Please design the upright of a robot's sprung wheel leg.

X is measured outward from the steering axis, Z from the floor. A welded-on steel plate, 60 mm wide and 8 mm thick, closes the top at Z 246 and reaches from X -81 past the axis. A separate block fills the space under it from X -24.8 outward, 13 mm high, and your part should run up to it.

Two link pins cross the leg at X -66.5, Z 136 and Z 64. They turn in flanged bushes of 10 mm outside diameter, whose 15 mm flanges must seat on the leg's outside, 59.2 mm apart, square and in line. Two springs, 22 mm across and 30 mm between centres, hang side by side from a 6 mm bolt at X -66.5, Z 236. The wheel's carrier comes in to X -49, and the tyre, from X -27 outward, rises to Z 195.

Worst load: 1 kN sideways at the axle, Z 85. Outdoor dust and knocks. Quantity: 600 a year.

Springs and pins need a wall on each side and an open front, so the leg is a U: 3 mm S355, laser-cut and folded, 60 mm wide outside. That leaves 1 mm beside each spring. The bends have 6 mm inside radius, since this steel may crack if bent much tighter.

The upright is 27 mm deep and ends at X -54, 5 mm behind the carrier. At the top the walls run out as a 13 mm high arm to X -25, over the tyre, with a 26 mm blend in the corner. Just below the blend 1 kN gives 122 N m on roughly 1,050 mm³, about 115 MPa. The arm is worse off: at X -28, where the blend ends, 1 kN gives 164 N m on the plate and the two 13 mm walls, roughly 710 mm³, about 230 MPa. Between the walls' end at X -25 and the block, the plate is alone: 165 N m on 640 mm³, about 260 MPa. S355 yields at 355 MPa, so both hold, but the plate must be S355 too.

Folding and welding can't hold 59.2 mm. So the bush seats are spot-faced after welding, 16 mm across and 0.4 mm deep. The faces reach slightly into the bends, where the outside already falls away 0.35 mm, and still clean up if the leg is a full 60 mm wide there. That leaves only 0.05 mm to spare, so the drawing must allow a folded width of 60 to 60.6 mm, and nothing under 60. The bush holes are then reamed in line.

CAD program (OpenSCAD, mm):

```openscad
// Leg channel.

$fn = 96;
eps = 0.01;

EDGE = 0.3;  // the chamfer on the mouths of the bush and bolt holes
TYRE_D = 170;
AXLE_Z = TYRE_D / 2;
LEG_WIDTH = 60;
LEG_SHEET = 3;
LEG_BACK_X = -81;
LEG_DEPTH = 27;
LEG_FOOT_Z = 55;
LEG_RADIUS = 6;
ARM_LOW_Z = 233;  // a separate block continues the arm, since a brake folds no deeper channel
ARM_TOP_Z = 246;
ARM_TIP_X = -25;
ARM_BLEND = 26;
FOOT_RADIUS = 5;
INNER_PIVOT_X = -66.5;
PIVOT_SPACING = 72;
LINK_LENGTH = 33;
LINK_DROOP = 27;
BUSH_D = 10;
BUSH_SPAN = 59.2;  // the bushes' flanges lie on the carrier's sides, and in the channel on spot faces that are cut to this span after welding
SPOT_FACE_D = 16;
LINK_DROP = LINK_LENGTH * sin(LINK_DROOP);
INNER_PIVOTS = [for (side = [1, -1]) [INNER_PIVOT_X, AXLE_Z + side * PIVOT_SPACING / 2 + LINK_DROP]];
SHOCK_TOP = [INNER_PIVOT_X, 236];
SHOCK_BOLT_D = 6;

machined = true;

half = LEG_WIDTH / 2;
edge = LEG_BACK_X + LEG_DEPTH;

function arc(centre, radius, from, to, steps = 24) =
    [for (i = [0:steps])
        let (a = from + (to - from) * i / steps)
        centre + radius * [cos(a), sin(a)]];

// The section of the folded sheet, with its closed end beyond the arm's tip.
module folded() {
    outside = LEG_RADIUS + LEG_SHEET;
    module core()
        translate([LEG_BACK_X + outside, -half + outside])
            square([ARM_TIP_X - LEG_BACK_X, LEG_WIDTH - 2 * outside]);
    difference() {
        offset(r = outside) core();
        offset(r = LEG_RADIUS) core();
    }
}

// The channel seen from the side, x across and z up.
module side_profile()
    polygon(concat(
        [[LEG_BACK_X, LEG_FOOT_Z]],
        arc([edge - FOOT_RADIUS, LEG_FOOT_Z + FOOT_RADIUS], FOOT_RADIUS, -90, 0),
        arc([edge + ARM_BLEND, ARM_LOW_Z - ARM_BLEND], ARM_BLEND, 180, 90),
        [[ARM_TIP_X, ARM_LOW_Z], [ARM_TIP_X, ARM_TOP_Z], [LEG_BACK_X, ARM_TOP_Z]]
    ));

// Places a tool at a point of the side view, pointing outwards through each flange.
module through_flanges(point)
    for (sign = [1, -1])
        translate([point[0], 0, point[1]])
            rotate([-90 * sign, 0, 0])
                children();

// A bore from the middle to the face at height y, with a chamfered mouth there.
module bore(diameter, y) {
    cylinder(d = diameter, h = half + 1);
    if (machined)
        translate([0, 0, y - EDGE])
            cylinder(r1 = diameter / 2, r2 = diameter / 2 + EDGE + eps, h = EDGE + eps);
}

difference() {
    intersection() {
        linear_extrude(ARM_TOP_Z + 1) folded();
        rotate([90, 0, 0])
            linear_extrude(LEG_WIDTH + 2, center = true) side_profile();
    }
    for (p = INNER_PIVOTS)
        through_flanges(p) {
            bore(BUSH_D, BUSH_SPAN / 2);
            if (machined)
                translate([0, 0, BUSH_SPAN / 2])
                    cylinder(d = SPOT_FACE_D, h = LEG_SHEET);
        }
    through_flanges(SHOCK_TOP) bore(SHOCK_BOLT_D, half);
}
```
